- Closes the gear room of a servo reducer, carries its input shaft and holds the motor adapter. z = 0 is the joint with the housing; +z points to the motor.
- Housing: 100 H7 bore, 4.5 mm deep; eight M5 threads on a 109 mm circle from 22.5°; a 4 mm dowel on it at 0°, 4 mm proud.
- A planet carrier, 86 mm across, turns up to 0.9 mm short of z = 0.
- Two 35 × 55 × 10 ball bearings, z = 7 to 27. Behind them a shaft circlip turns, 44.2 mm across.
- Shaft seal 35 × 52 × 7 on a track from z = 28.6 to 38.
- Adapter at z = 26.5: 60 mm centring bore; four M5 screws on an 82 mm circle from 33°, reaching 10 mm in; a dowel on it at 60°.
- Torque 3.6 N m; grease inside, IP54. Low mass matters.
- Yearly need: 600.

With only 3.6 N m to hold, aluminium is enough and saves mass. The cover is turned from 6061-T6 bar, so bearing bore, seal bore and both spigots share one axis, then milled, drilled and anodised.

The front spigot is 99.96 mm across, with an O-ring groove. Its 88 mm bore clears the turning carrier by 1 mm all round. The bearings enter from the front against a shoulder at z = 27, and a circlip groove before them holds them there. The shoulder's 49 mm bore lets the shaft's circlip turn freely.

The seal sits behind, inside a 59.96 mm nose that also centres the adapter. The nose runs to z = 37.5, so it encloses the whole seal.

The neck is 100 mm round with four flats, 90 mm across. Without the flats, the 9 mm counterbores of the housing screws would touch it; with them, 0.85 mm remains. The adapter's threads are blind, so grease cannot follow them.

The model, in build123d:

```python
"""Rear cover. z = 0 is the face that bears on the housing."""

import math
from collections import namedtuple
from build123d import *

BREAK = 0.3  # broken edges
LEAD = 0.5  # lead-in of seats and spigots
SPIGOT_PLAY = 0.04  # off the spigot's diameter
CLIP_PLAY = 0.05  # between a circlip and what it holds, so that it always enters its groove
SEAL_LEAD = 1
SEAL_LEAD_ANGLE = 20
PITCH = {4: 0.7, 5: 0.8, 6: 1.0}  # metric coarse threads
CLEARANCE = {4: 4.5, 5: 5.5, 6: 6.6}
DRILL_POINT = 140
BARREL_D = 120
REGISTER_D = 100
COVER_T = 8
NECK_D, NECK_L = 100, 18.5
SQUARE = 90
COVER_L = COVER_T + NECK_L
SPIGOT_L, SPIGOT_BORE = 4, 88
NOSE_D, NOSE_L = 60, 11  # centres the adapter
ORING_GROOVE_D, ORING_GROOVE_W, ORING_LAND = 97.7, 2, 1  # for an O-ring 97 x 1.5, at 23% squeeze
COVER_CIRCLE = 109
COVER_SCREWS = 8
COVER_SCREW = 5
COVER_COUNTERBORE_D, COVER_COUNTERBORE_L = 9, 5.2
DOWEL_SEAT = 6
DOWEL_TIGHT, DOWEL_LOOSE = 3.98, 4.1  # reamed to P7; drilled, since the spigots do the centring
ADAPTER_CIRCLE = 82
ADAPTER_SCREWS = 4
ADAPTER_SCREW = 5
ADAPTER_SCREW_ANGLE = 33  # from +x to the first of the adapter's screws
ADAPTER_THREAD_L = 12  # in the cover's neck
ADAPTER_DOWEL_ANGLE = 60
Bearing = namedtuple("Bearing", "bore outer width ball balls")
Seal = namedtuple("Seal", "bore outer width")
Circlip = namedtuple("Circlip", "thick groove slot lug back hole gap")
INPUT_BEARING = Bearing(35, 55, 10, 5.5, 14)  # 61907
INPUT_SEAL = Seal(INPUT_BEARING.bore, 52, 7)
COVER_CLIP = Circlip(2, 58, 2.15, 6.8, 5, 2.5, 7.8)  # DIN 472 55 x 2
INPUT_BEARING_Z = 7
COVER_SHOULDER_Z = INPUT_BEARING_Z + 2 * INPUT_BEARING.width
COVER_CLIP_Z = INPUT_BEARING_Z - CLIP_PLAY - COVER_CLIP.thick
COVER_SHOULDER_D, INPUT_SEAL_Z = 49, 30


def drilled(screw, thread_l):
    """Depth of the tap drill under a blind thread."""
    return thread_l + 3 * PITCH[screw]


def point_length(drill, angle=DRILL_POINT):
    return drill / 2 / math.tan(math.radians(angle / 2))


def taper(length, angle):
    """What a cone of that half angle gains in diameter."""
    return 2 * length * math.tan(math.radians(angle))


def seal_mouth(seal, z, way):
    """The corners of a seal bore's lead-in, from the face at z inward."""
    return [(seal.outer + taper(SEAL_LEAD, SEAL_LEAD_ANGLE), z), (seal.outer, z + way * SEAL_LEAD)]


def polar(radius, angle):
    return radius * math.cos(math.radians(angle)), radius * math.sin(math.radians(angle))


def circle_of(diameter, count, between=False, start=0):
    """Evenly spaced points, the first at the angle start from +x or half a step on."""
    return [polar(diameter / 2, start + (k + between / 2) * 360 / count) for k in range(count)]


COVER_POINTS = circle_of(COVER_CIRCLE, COVER_SCREWS, between=True)
ADAPTER_POINTS = circle_of(ADAPTER_CIRCLE, ADAPTER_SCREWS, start=ADAPTER_SCREW_ANGLE)
COVER_DOWEL_POINT = polar(COVER_CIRCLE / 2, 0)
ADAPTER_DOWEL_POINT = polar(ADAPTER_CIRCLE / 2, ADAPTER_DOWEL_ANGLE)


def chamfered(corners):
    """Corners (diameter, z) or (diameter, z, chamfer) of an outline, as points (radius, z)."""
    plain, points = [Vector(c[0] / 2, c[1]) for c in corners], []
    for k, corner in enumerate(corners):
        if len(corner) > 2:
            points += [plain[k] + (plain[n % len(plain)] - plain[k]).normalized() * corner[2] for n in (k - 1, k + 1)]
        else:
            points.append(plain[k])
    return [(p.X, p.Y) for p in points]


def half_section(*corners):
    """The sketch of a turned shape."""
    with BuildSketch(Plane.XZ) as section:
        with BuildLine():
            Polyline(*chamfered(corners), close=True)
        make_face()
    return section.sketch


def groove_section(inner_d, outer_d, z, width):
    return half_section((inner_d, z), (outer_d, z), (outer_d, z + width), (inner_d, z + width))


def places(points, z, up=True):
    """Mouths of holes in a face at z that looks toward the motor, or toward the output."""
    return Locations(*[Location((x, y, z), (0 if up else 180, 0, 0)) for x, y in points])


def blind_hole(diameter, depth, lead=BREAK, point=0):
    """A blind hole with a chamfered mouth, to subtract; without a drill's point its floor is a stop."""
    with BuildPart() as hole:
        revolve(half_section((0, 0), (diameter + 2 * lead, 0), (diameter, -lead), (diameter, -depth), (0, -depth - point)), Axis.Z)
    return hole.part


def tapped_hole(screw, thread_l):
    """A blind thread at its major diameter over its tap drill, to subtract."""
    core, depth = screw - PITCH[screw], drilled(screw, thread_l)
    with BuildPart() as hole:
        revolve(half_section((0, 0), (screw + 2 * BREAK, 0), (screw, -BREAK), (screw, -thread_l), (core, -thread_l), (core, -depth), (0, -depth - point_length(core))), Axis.Z)
    return hole.part


spigot, nose, nose_end = REGISTER_D - SPIGOT_PLAY, NOSE_D - SPIGOT_PLAY, COVER_L + NOSE_L
with BuildPart() as cover:
    revolve(half_section(
        (INPUT_BEARING.outer, 0, LEAD), (SPIGOT_BORE, 0), (SPIGOT_BORE, -SPIGOT_L, BREAK), (spigot, -SPIGOT_L, BREAK), (spigot, 0),
        (BARREL_D, 0), (BARREL_D, COVER_T, BREAK), (NECK_D, COVER_T), (NECK_D, COVER_L), (nose, COVER_L), (nose, nose_end, LEAD),
        *seal_mouth(INPUT_SEAL, nose_end, -1), (INPUT_SEAL.outer, INPUT_SEAL_Z), (COVER_SHOULDER_D, INPUT_SEAL_Z),
        (COVER_SHOULDER_D, COVER_SHOULDER_Z), (INPUT_BEARING.outer, COVER_SHOULDER_Z)), Axis.Z)
    revolve(groove_section(ORING_GROOVE_D, BARREL_D, ORING_LAND - SPIGOT_L, ORING_GROOVE_W), Axis.Z, mode=Mode.SUBTRACT)
    revolve(groove_section(COVER_SHOULDER_D, COVER_CLIP.groove, COVER_CLIP_Z, COVER_CLIP.slot), Axis.Z, mode=Mode.SUBTRACT)
    with BuildSketch(Plane.XY.offset(COVER_T)):
        Circle(BARREL_D)
        Rectangle(SQUARE, SQUARE, mode=Mode.SUBTRACT)
    extrude(amount=NECK_L, mode=Mode.SUBTRACT)
    with places(COVER_POINTS, COVER_T):
        Hole(CLEARANCE[COVER_SCREW] / 2, COVER_T)
        Hole(COVER_COUNTERBORE_D / 2, COVER_COUNTERBORE_L)
    with places([COVER_DOWEL_POINT], COVER_T):
        Hole(DOWEL_LOOSE / 2, COVER_T)
    with places(ADAPTER_POINTS, COVER_L):
        add(tapped_hole(ADAPTER_SCREW, ADAPTER_THREAD_L), mode=Mode.SUBTRACT)
    with places([ADAPTER_DOWEL_POINT], COVER_L):
        add(blind_hole(DOWEL_TIGHT, DOWEL_SEAT), mode=Mode.SUBTRACT)

result = cover.part
```
